A machine's electrical devices need a carrier inside its cabinet. Datum: midway between two bearers, at the top of the lower ones, in the plane on which the devices' rails lie. x runs sideways, z up.

- Lower bearers: steel tubes 60 wide, running front to back at x = ±290, tops at z = 0.
- Upper bearers: the same, undersides at z = 800. The frame is welded, so this height varies by a millimetre or two.
- Each of the four bearers has an M6 rivet nut on its centre line, 25 in front of the datum plane, in the face toward the carrier.
- Three rails, 560 long, centred at z = 200, 410 and 650, each held by M5 screws at x = ±270.
- Devices and rails weigh about 7 kg and stand up to 136 mm forward.
- The carrier needs an M6 earth connection with bare metal contact.
- Dry indoor cabinet; the devices are fitted before the carrier goes in.
- 12 a year.

The carrier must span 800 mm between bearers and give threads to three rails. One 3 mm sheet, laser cut and folded, does this without a welded frame. Galvanised DX51D needs no paint, so the earth screw meets bare metal.

The plate is 640 wide and 798 high. The missing 2 mm is left for shims, because the welded bearers vary. Top and bottom edges fold 45 mm forward. These flanges stiffen the sheet and lie flat against the bearers, with four 10 mm holes for M6 screws at x = ±290, 25 mm in front of the device face. The usual 6.6 mm would leave a screw 0.3 mm of play each way, while welding can shift the bearers and their nuts by a millimetre or two sideways or lengthwise too. Ten millimetres gives 2 mm of play, and an M6 washer of 18 mm under each screw head covers the hole. The screws are 20 mm long, to reach through washer, flange and shims to the end of the 11 mm nuts.

Three millimetres is too thin for a good M5 thread, so the six rail points are 7 mm holes for rivet nuts. A 9 mm hole at x = -290, z = 110 takes an M6 rivet nut for the earth.

CAD program (FreeCAD, mm):

```python
"""Backplate, in the machine's coordinates: the brief's datum lies at (-1370, -420, 90), and forward is -y."""

import FreeCAD as App
import Part
from FreeCAD import Vector

UP = Vector(0, 0, 1)
DOWN = Vector(0, 0, -1)
SOUTH = Vector(0, -1, 0)
BEARER_HOLE = 10  # for M6 with washers of 18: the nuts in the welded bearers may lie 2 off
RIVET_NUT = {5: (7, 10, 5.5), 6: (9, 11, 6.5), 8: (11, 13, 8)}  # hole, length as set, thread; they take the screws in sheet and tube walls
SHEET, BEND_R = 3, 3  # this plate is 3 thick, with an inside radius of 3
GAP = 2  # between the plate and the upper bearers; shims fill it at the screws


def both(size):
    return (-size, size)


def holes(shape, screws, d, depth):
    """Holes of diameter d from the screws' seats to depth; each screw is a seat and the way its head points."""
    return shape.cut([Part.makeCylinder(d / 2, depth + 2, seat + way, -way) for seat, way in screws])


def nut_holes(shape, screws, m, depth):
    return holes(shape, screws, RIVET_NUT[m][0], depth)


def rounded(box, r):
    """The box with its two long rear edges rounded."""
    rear = box.BoundBox.YMax
    edges = [e for e in box.Edges if e.BoundBox.XLength > 1 and abs(e.CenterOfMass.y - rear) < 0.01]
    return box.makeFillet(r, edges)


FLOOR_GAP = 20
TOP = 965
BEARER = (60, 60, 4)
WORKTOP = 15
BEARER_X = (-1660, -1080, -520)
BACKPLATE_Y, BACKPLATE_X, BACKPLATE_Z = -420, (-1690, -1050), (FLOOR_GAP + 10 + BEARER[1], TOP - WORKTOP - BEARER[1] - GAP)
BACKPLATE_SCREWS = [(Vector(x, BACKPLATE_Y - 25, z + way.z * SHEET), way) for z, way in zip(BACKPLATE_Z, (UP, DOWN)) for x in BEARER_X[:2]]
BACKPLATE_EARTH = (Vector(-1660, BACKPLATE_Y, 200), SOUTH)
DIN_Z = (740, 500, 290)
DIN_RAIL_SCREWS = [(Vector(sum(BACKPLATE_X) / 2 + x, BACKPLATE_Y - 1, z), SOUTH) for z in DIN_Z for x in both(270)]

y, (low, high) = BACKPLATE_Y, BACKPLATE_Z
west, east = BACKPLATE_X

# Folded sheet: a web with a flange forward at the bottom and at the top
outside = Part.makeBox(east - west, 42 + SHEET, high - low, Vector(west, y - 42, low))
inside = Part.makeBox(east - west + 2, 43, high - low - 2 * SHEET, Vector(west - 1, y - 43, low + SHEET))
plate = rounded(outside, BEND_R + SHEET).cut(rounded(inside, BEND_R))

plate = holes(plate, BACKPLATE_SCREWS, BEARER_HOLE, 3)
plate = nut_holes(plate, DIN_RAIL_SCREWS, 5, 4)
plate = nut_holes(plate, [BACKPLATE_EARTH], 6, 3)

result = plate
Part.show(result)
```
